This piece closes the underside of a small airboat's hull, which is rigid closed-cell foam cut into open cells from below. Datum: bow, centreline, lowest surface; x aft, z up. The hull's plan has corners at x 0, y ±83; x 203, y ±210; x 900, y ±210. Its rim ends at z 20. Inside a line 23.3 mm in from that plan, the 6 mm webs between the cells reach down to z 10. Every web must be sealed, so that a hole floods one cell only. An outlet fitting passes at x 692, y 22: 15.8 mm shank, with a 27.8 x 2 mm flange that ends flush below. A 16 mm drain passes at x 563, y 0. Round both holes the web is at least 26 mm wide, so neither opens a cell. The 12 kg boat slides over mud, weed and dikes, draws up to 48 mm and meets herbicide. We build 100 a year.

The piece has to seal every cell, slide well and add little weight. I rout it from a slab of the same kind of closed-cell foam as the hull, so that one waterproof glue suits both sides. No mould is needed.

The slab is 20 mm thick, with a dish cut down to a 10 mm skin. The webs stand on the dish's floor and are glued there. The dish's wall is 23 mm in from the edge, which leaves 0.3 mm of play round the hull's spigot for gap-filling glue.

All lower edges have a 19 mm bevel, so the boat rides up over weed and mud. Between bevel and dish corner the foam is still (23 + 10 - 19) / √2 = 9.9 mm thick, about the same as the skin. The glue seam comes out 1 mm above the bevel.

The outlet gets a 16 mm hole with a recess of 28 x 2 mm from below, so nothing stands proud. The drain is a plain 16 mm hole.

The part in CadQuery (millimetres):

```python
"""Hull bottom. Bonded to wall and webs with waterproof, gap-filling glue; a bead round the dish's wall shuts the play at each web's end.
The drain stays open: afloat, water stands in it and in the hull's pocket above it, level with the water outside."""

import cadquery as cq

HULL_L = 900
HULL_W = 420
BOW_W, SHOULDER_X, BEVEL = 166, 203, 19
CELL_R = 10.5
BOTTOM_T = 20
BOTTOM_SKIN = 10
DISH_INSET = 23
SCUPPER_D = 16
TANK_X = (285, 571)
DIP_AT = (532, 22)
OUTLET_X = 692
OUTLET_D = 16
OUTLET_FLANGE = 28
OUTLET_LIP = 2

HULL_PLAN = [(0, -BOW_W / 2), (SHOULDER_X, -HULL_W / 2), (HULL_L, -HULL_W / 2), (HULL_L, HULL_W / 2), (SHOULDER_X, HULL_W / 2), (0, BOW_W / 2)]
OUTLET_AT = (OUTLET_X, DIP_AT[1])
SUMP_SCUPPER = (TANK_X[1] - SCUPPER_D / 2, 0)


def hull_outline(inset=0):
    """The hull from above, so far inside its flanks."""
    outline = cq.Workplane("XY").polyline(HULL_PLAN).close()
    if inset:
        outline = outline.offset2D(-inset, "intersection")
    return outline


dish = (
    hull_outline(DISH_INSET)
    .extrude(BOTTOM_T)
    .edges("|Z")
    .fillet(CELL_R)
    .translate((0, 0, BOTTOM_SKIN))
)

bottom = (
    hull_outline()
    .extrude(BOTTOM_T)
    .faces("<Z")
    .edges()
    .chamfer(BEVEL)
    .cut(dish)
    .moveTo(*OUTLET_AT)
    .circle(OUTLET_D / 2)
    .cutBlind(BOTTOM_SKIN)
    .moveTo(*OUTLET_AT)
    .circle(OUTLET_FLANGE / 2)
    .cutBlind(OUTLET_LIP)
    .moveTo(*SUMP_SCUPPER)
    .circle(SCUPPER_D / 2)
    .cutBlind(BOTTOM_SKIN)
)

result = bottom
```
